On each of a gantry's four sealed linear units, this plate joins the slider inside the beam to whatever the axis carries. The datum is the centre of the slider's flange top. The flange is 104 mm long, 70 mm wide and 7 mm thick, with M5 threads at ±36 by ±30 mm and 4 mm dowel holes at 0 by ±30 mm. The beam's top lies 8 mm below the datum. A sealing band, 46 mm wide, passes over the flange with its top 0.5 mm above the datum. The load bolts on 12 mm above the datum with M6 screws at ±50 by ±30 mm and two 6 mm dowels at ±32 mm on the centre line. End covers need M3 threads at ±32 mm across, 5 mm up, in end faces 186 mm apart. A switch flag needs two M4 threads at ±11 mm along, 6 mm up, in a side face 39 mm from the centre, and a cable chain's arm two M6 threads at 78 by ±30 mm. An emergency stop can twist the plate by about 620 N m about its normal. The yearly need is 200.

The plate has to straddle the flange and still let the band through. It is milled from 6061-T6 flat bar, 186 by 78 by 19 mm, with a channel 70.2 mm wide and 7 mm deep for the flange. A second channel, 48 mm wide and 2 mm deep, gives the band 1.5 mm of air and leaves 10 mm of plate above it.

The 6 mm dowel holes are reamed only 6 mm deep and go on at 5.8 mm, so a dowel cannot sink onto the band. Four further M6 holes at ±78 mm take accessories, and two M4 holes in one side take a switch flag.

In the emergency twist, four M5 screws at 6 kN hold about 4 × 6,000 × 0.15 × 0.047 = 170 N m by friction. The two dowels and the channel's sides must take the rest, which is to be proved by test.

The model, in CadQuery:

```python
"""Carriage plate. The datum, the centre of the flange's top, is at (0, 0, 88); the load bolts on at z = 100."""

import cadquery as cq

COARSE = {3: 0.5, 4: 0.7, 5: 0.8, 6: 1.0}
CLEAR = {3: 3.4, 4: 4.5, 5: 5.5, 6: 6.6}


def both(half, middle=0):
    return [middle - half, middle + half]


def grid(xs, ys):
    return [(x, y) for x in xs for y in ys]


PIN_D, PIN_IN = 6, 6  # the dowels between the units, and how far they enter
CARRIAGE_L, CARRIAGE_W, CARRIAGE_Z, CARRIAGE_TOP = 186, 78, 81, 100
WING_W = 70
WING_TOP = 88
WING_PLAY, BAND_WAY_W, BAND_WAY_TOP = 0.2, 48, 90
ROWS = both(30)
CROSS_STATIONS, SPARE_STATIONS = both(50), both(78)
CARRIAGE_HOLES = grid(CROSS_STATIONS + SPARE_STATIONS, ROWS)
PIN_STATIONS = both(32)
CARRIAGE_PINS = grid(PIN_STATIONS, [0])  # the dowels stand where the reaming ends, clear of the band
WING_STATIONS = both(36)
CARRIAGE_SCREWS = grid(WING_STATIONS, ROWS)
CARRIAGE_DOWELS = grid([0], ROWS)
FLAG_SCREWS = both(11)
FLAG_Z = 94
CARRIAGE_FLAG_HOLES = grid(FLAG_SCREWS, [FLAG_Z])
CAP_SCREWS = (both(32), 93)
CARRIAGE_END_HOLES = grid(CAP_SCREWS[0], [CAP_SCREWS[1]])


def block(length, width, bottom, top):
    return (
        cq.Workplane("XY", origin=(0, 0, bottom))
        .box(length, width, top - bottom, centered=(True, True, False))
    )


part = (
    block(CARRIAGE_L, CARRIAGE_W, CARRIAGE_Z, CARRIAGE_TOP)
    .cut(block(CARRIAGE_L, WING_W + WING_PLAY, CARRIAGE_Z, WING_TOP))
    .cut(block(CARRIAGE_L, BAND_WAY_W, WING_TOP, BAND_WAY_TOP))
)

part = (
    part.faces(">Z").workplane(origin=(0, 0, 0))
    .pushPoints(CARRIAGE_HOLES).hole(6)
    .pushPoints(CARRIAGE_SCREWS).cboreHole(CLEAR[5], 9.5, 7)
    .pushPoints(CARRIAGE_DOWELS).hole(4)
    .pushPoints(CARRIAGE_PINS).cboreHole(PIN_D - 0.2, PIN_D, PIN_IN)
)

# tapped holes: the drill runs on past the thread
part = (
    part.faces(">Y").workplane(origin=(0, 0, 0))
    .pushPoints(CARRIAGE_FLAG_HOLES).cboreHole(4 - COARSE[4], 4, 8.5, depth=10.5)
)
for end in ("<X", ">X"):
    part = (
        part.faces(end).workplane(origin=(0, 0, 0))
        .pushPoints(CARRIAGE_END_HOLES).cboreHole(3 - COARSE[3], 3, 7.5, depth=9)
    )

result = part
```
